The left side of a floor-standing cupboard needs a board 748 mm high that closes the case from the front corner post to the rear, 260 mm. Heights are from its foot, distances from its front edge.

- The post is 18 mm thick at the joint, with 8 mm dowel holes on its centreline at 95, 120, 675 and 718 mm.
- Three horizontal panels end in tongues 9 mm thick and 7.5 mm long. The tongues' undersides are at 132, 397 and 730 mm.
- A rear rail butts against the inside, with 8 mm dowel holes at 77 and 117 mm up, 245 mm back.
- A 6 mm back panel must finish flush with the rear edge, its own edge hidden from the side.
- A plinth is fixed outside, with dowel holes 92 mm up, 40 and 174 mm back.
- Two of the panels bring 100 N each; the case above brings about 600 N.
- The outside is on show in a heated room. We build 300 a year.

A solid oak board 260 mm wide could move about 2 mm across its width with the seasons, against a post and panels that don't follow it. I use 18 mm oak-veneered plywood, routed from sheet, then stained and varnished.

Three grooves, 8 mm deep and 9.2 mm high, take the tongues with 0.2 mm of play and leave 10 mm of board outside them. They run right through, since the post closes them in front and the back panel behind.

The rear edge has a rebate 6 mm deep and 12 mm wide. The 6 mm left outside hides the back panel's edge. Dowel holes in the front edge are 17 mm deep. Those for the rear rail stop at 12 mm, so that a 32 mm dowel can't sink too far and keeps at least 20 mm for the rail. The two plinth holes go right through, as the plinth covers them.

The model, in CadQuery:

```python
"""Buffet left end.

z = 0 is the foot and y = 0 the outer face. x runs forward, with the front edge at x = 107.
SILL, HEAD, LID, TOP and SHELVES are heights from the floor, 5 mm below the foot.
"""

import math
import cadquery as cq

HALF, FOOT, SILL, HEAD, LID, TOP = 678, 5, 155, 665, 753, 753
SHELVES = (420,)
CANT, RIDGE, DEPTH = 15, 320, 400
CORNER_POST, SILL_RAIL = 44, 70
BOARD = 18
BACK = 6
BACK_REBATE = 12
FIT = 0.2
TONGUE = 9
GROOVE = 8
DOOR_W = 300
STILE = 43
SIGHT = DOOR_W - 2 * STILE
DOWEL_D = 8
DOWEL_L = 32
DOWEL_IN_FACE = 11
DOWEL_LOW = 15
DOWEL_HIGH = 30
FIXING_IN = 40
CLEAT_H = 24
DOWEL_HOLE = DOWEL_L / 2 + 1

length = DEPTH - (HALF - RIDGE) * math.tan(math.radians(CANT))
front, rear = SIGHT / 2, CORNER_POST + SIGHT / 2 - length

board = (
    cq.Workplane("XY")
    .polyline([
        (front, 0),
        (rear, 0),
        (rear, BOARD - BACK_REBATE),
        (rear + BACK, BOARD - BACK_REBATE),
        (rear + BACK, BOARD),
        (front, BOARD),
    ])
    .close()
    .extrude(TOP - FOOT)
)

# panel grooves
for level in (SILL, *SHELVES, LID):
    board = board.cut(
        cq.Workplane("XY", origin=(0, BOARD - GROOVE, level - FOOT - BOARD))
        .box(2 * DEPTH, GROOVE, TONGUE + FIT, centered=(True, False, False))
    )

# plinth dowels, right through the board
reach = SIGHT / 2 - FIXING_IN
face_z = SILL - SILL_RAIL + CLEAT_H / 2 - FOOT
face_dowels = (
    cq.Workplane("XZ", origin=(0, BOARD, 0))
    .pushPoints([(-reach, face_z), (reach, face_z)])
    .circle(DOWEL_D / 2)
    .extrude(BOARD)
)

# rear rail dowels, into the inner face
low, high = SILL - BOARD - SILL_RAIL, SILL - BOARD
rear_dowels = (
    cq.Workplane("XZ", origin=(0, BOARD, 0))
    .pushPoints([(rear + BACK + BOARD / 2, z - FOOT) for z in (low + DOWEL_LOW, high - DOWEL_LOW)])
    .circle(DOWEL_D / 2)
    .extrude(DOWEL_IN_FACE + 1)
)

# corner post dowels, into the front edge
heights = (SILL - SILL_RAIL + DOWEL_LOW, SILL - DOWEL_HIGH, HEAD + DOWEL_LOW, TOP - DOWEL_HIGH)
rail_dowels = (
    cq.Workplane("YZ", origin=(front, 0, 0))
    .pushPoints([(BOARD / 2, z - FOOT) for z in heights])
    .circle(DOWEL_D / 2)
    .extrude(-DOWEL_HOLE)
)

result = board.cut(face_dowels).cut(rear_dowels).cut(rail_dowels)
```
